- Closes the grease-filled gear room at the rear of a robot's elbow housing and carries the roll reducer; 1,500 a year.
- Datum: roll axis and the housing's rear face; y left, z up, angles from y.
- Housing outline: 148 mm circle, plus a block from y −106 to −10 and z −72 to 78.
- Housing threads, M5: (55, 32), (55, −32), (0, −63), (−94, −60), (−97, −4), (−22, 69).
- Reducer: centre 74.4 mm out at 150°, 63 mm spigot, four M4 on a 71 mm circle, the first along y; its flange sits 10 mm behind the datum face. Peak output 43 N m.
- Gear mesh must be adjustable: 8 mm pivot pin at 63 mm, 60°; eccentric with 10 mm head, 6.8 long, at 63 mm, 240°, turned from behind by screwdriver.
- Lip seal 55×63×5 on the roll axis; a 50 mm hose way passes through it.
- Two M10×1 grease ports.

Reducer flange and housing face are 10 mm apart, so this is a 10 mm plate with both faces milled. Its outline follows the housing, which a sand pattern in A356 gives directly; the casting is solid, and the two large holes are bored out of it.

The whole cover swings to set the gears. It is reamed 8 mm for the pivot. At the other pin a blind slot, 10 wide and 12 long, takes the eccentric head. The slot lies along the line between the pins, so the head pushes the cover only sideways. The gears' centre distance changes by half of the head's movement. Screw holes of 5.5 mm let the cover swing by 0.18 mm either way at the head, and tightening the M5 screws fixes the setting.

The slot is 7 mm deep. The remaining 3 mm shut the eccentric in and have a 6.6 mm hole for the screwdriver. The seal is pressed in from the gear side, against a shoulder with a 57 mm way for the hoses.

CAD program (FreeCAD, mm):

```python
"""Gear cover. Here x points left, y up and z forward; the roll axis stands at (0, 200) and the housing's rear face at z = 125."""

import math

import FreeCAD as App
import Part
from FreeCAD import Vector


def polar(r, angle, centre=Vector()):
    return centre + Vector(r * math.cos(math.radians(angle)), r * math.sin(math.radians(angle)), 0)


def circle_of(count, d, first=0, centre=Vector()):
    return [polar(d / 2, first + k * 360 / count, centre) for k in range(count)]


ELBOW_RISE = 200
DRAFT = 1.5
LEAD_IN = 0.4
CLEAR = {3: 3.4, 4: 4.5, 5: 5.5, 6: 6.6, 8: 9, 16: 18}
WAVE_R_SPIGOT, WAVE_R_CIRCLE, WAVE_R_COUNT, WAVE_R_SCREW = 63, 71, 4, 4
SEAL_BORE, SEAL_D, SEAL_WIDTH = 55, 63, 5
GREASE_D = 10
ROLL_AXIS, ROLL_R, ROLL_X = Vector(0, ELBOW_RISE, 0), 74, (125, 238)
DOME_Y = -106
ROLL_PORTS = [polar(42.5, a, ROLL_AXIS) for a in (60, 270)]
ROLL_MODULE = 1.25
ROLL_TEETH = (44, 75)
PINION_WAY = 150
PINION_AT = polar(ROLL_MODULE * sum(ROLL_TEETH) / 2, PINION_WAY, ROLL_AXIS)
GEAR_COVER_X = 115
GEAR_COVER_SCREWS = [Vector(x, y, 0) for x, y in [(55, 232), (55, 168), (0, 137), (-94, 140), (-97, 196), (-22, 269)]]
PIN_WAY = PINION_WAY - 90
COVER_PINS = circle_of(2, 126, PIN_WAY, ROLL_AXIS)


def line(start, end):
    return Part.LineSegment(start, end).toShape()


def bend(centre, start, end):
    """The shorter arc about centre from start to end."""
    middle = (start - centre) + (end - centre)
    middle.normalize()
    return Part.Arc(start, centre + middle * (start - centre).Length, end).toShape()


def barrel_outline(z, inset):
    """The roll's disc joined to the dome's rounded block, drawn inset; the two inner corners become arcs."""
    low, high = 128, 278
    foot, shoulder, crown = Vector(DOME_Y + 3, low + 3, 0), Vector(-10 - 12, high - 12, 0), Vector(DOME_Y + 20, high - 20, 0)

    # inner corners, where the disc meets the block
    notch_low = Vector(-math.sqrt(ROLL_R**2 - (ELBOW_RISE - low) ** 2), low, 0)
    way = shoulder - ROLL_AXIS
    span = way.Length
    way.normalize()
    along = (ROLL_R**2 - 12**2 + span**2) / (2 * span)
    notch_high = ROLL_AXIS + way * along + Vector(way.y, -way.x, 0) * math.sqrt(ROLL_R**2 - along**2)

    a = Vector(foot.x, low + inset, 0)
    b = Vector(notch_low.x, low + inset, 0)
    c = notch_low + (ROLL_AXIS - notch_low) * (inset / ROLL_R)
    d = notch_high + (ROLL_AXIS - notch_high) * (inset / ROLL_R)
    e = notch_high + (shoulder - notch_high) * (inset / 12)
    f = Vector(shoulder.x, high - inset, 0)
    g = Vector(crown.x, high - inset, 0)
    h = Vector(DOME_Y + inset, crown.y, 0)
    i = Vector(DOME_Y + inset, foot.y, 0)
    wire = Part.Wire([
        line(a, b),
        bend(notch_low, b, c),
        Part.Arc(c, ROLL_AXIS + Vector(ROLL_R - inset, 0, 0), d).toShape(),
        bend(notch_high, d, e),
        bend(shoulder, e, f),
        line(f, g),
        bend(crown, g, h),
        line(h, i),
        bend(foot, i, a),
    ])
    wire.translate(Vector(0, 0, z))
    return wire


def drilled(d, spots, start, end):
    return [Part.makeCylinder(d / 2, end - start, spot + Vector(0, 0, start)) for spot in spots]


PIN_D = 8
ECCENTRIC_D = 10
ECCENTRIC_TOP = GEAR_COVER_X + 3
SEAL_FLOOR = ROLL_X[0] - SEAL_WIDTH

# reducer seat, with its lead-in at the rear
reducer_seat = Part.makeCone(
    WAVE_R_SPIGOT / 2 + LEAD_IN, WAVE_R_SPIGOT / 2, LEAD_IN, PINION_AT + Vector(0, 0, GEAR_COVER_X)
).fuse(drilled(WAVE_R_SPIGOT, [PINION_AT], GEAR_COVER_X + LEAD_IN, ROLL_X[0])[0])

# seal seat, with its lead-in at the front
seal_seat = Part.makeCone(
    SEAL_D / 2, SEAL_D / 2 + LEAD_IN, LEAD_IN, ROLL_AXIS + Vector(0, 0, ROLL_X[0] - LEAD_IN)
).fuse(drilled(SEAL_D, [ROLL_AXIS], SEAL_FLOOR, ROLL_X[0] - LEAD_IN)[0])

GEAR_COVER_CUTS = [
    reducer_seat,
    *drilled(CLEAR[5], GEAR_COVER_SCREWS, GEAR_COVER_X, ROLL_X[0]),  # screws
    *drilled(CLEAR[6], COVER_PINS[1:], GEAR_COVER_X, ECCENTRIC_TOP),  # screwdriver way
    *drilled(PIN_D, COVER_PINS[:1], GEAR_COVER_X, ROLL_X[0]),  # pivot pin
    *drilled(WAVE_R_SCREW, circle_of(WAVE_R_COUNT, WAVE_R_CIRCLE, 0, PINION_AT), GEAR_COVER_X, ROLL_X[0]),  # reducer screws
    seal_seat,
    *drilled(SEAL_BORE + 2, [ROLL_AXIS], GEAR_COVER_X, SEAL_FLOOR),  # line way
    *drilled(GREASE_D, ROLL_PORTS, GEAR_COVER_X, ROLL_X[0]),  # grease ports
]

NOTCH_START = 0.001  # the inner corners' cones start at this radius instead of a point


def gear_cover_casting():
    inset = (ROLL_X[0] - GEAR_COVER_X) * math.tan(math.radians(DRAFT))
    return Part.makeLoft([barrel_outline(GEAR_COVER_X, inset), barrel_outline(ROLL_X[0], NOTCH_START)], True, True)


ECCENTRIC_SLOT = 2

cover = gear_cover_casting()
for tool in GEAR_COVER_CUTS:
    cover = cover.cut(tool)

# a blind slot shuts the eccentric's head in
r, half = ECCENTRIC_D / 2, ECCENTRIC_SLOT / 2
slot = Part.Face(Part.Wire([
    line(Vector(-half, -r, 0), Vector(half, -r, 0)),
    Part.Arc(Vector(half, -r, 0), Vector(half + r, 0, 0), Vector(half, r, 0)).toShape(),
    line(Vector(half, r, 0), Vector(-half, r, 0)),
    Part.Arc(Vector(-half, r, 0), Vector(-half - r, 0, 0), Vector(-half, -r, 0)).toShape(),
])).extrude(Vector(0, 0, ROLL_X[0] - ECCENTRIC_TOP))
slot.Placement = App.Placement(COVER_PINS[1] + Vector(0, 0, ECCENTRIC_TOP), App.Rotation(Vector(0, 0, 1), PIN_WAY))
cover = cover.cut(slot)

result = cover
Part.show(result)
```
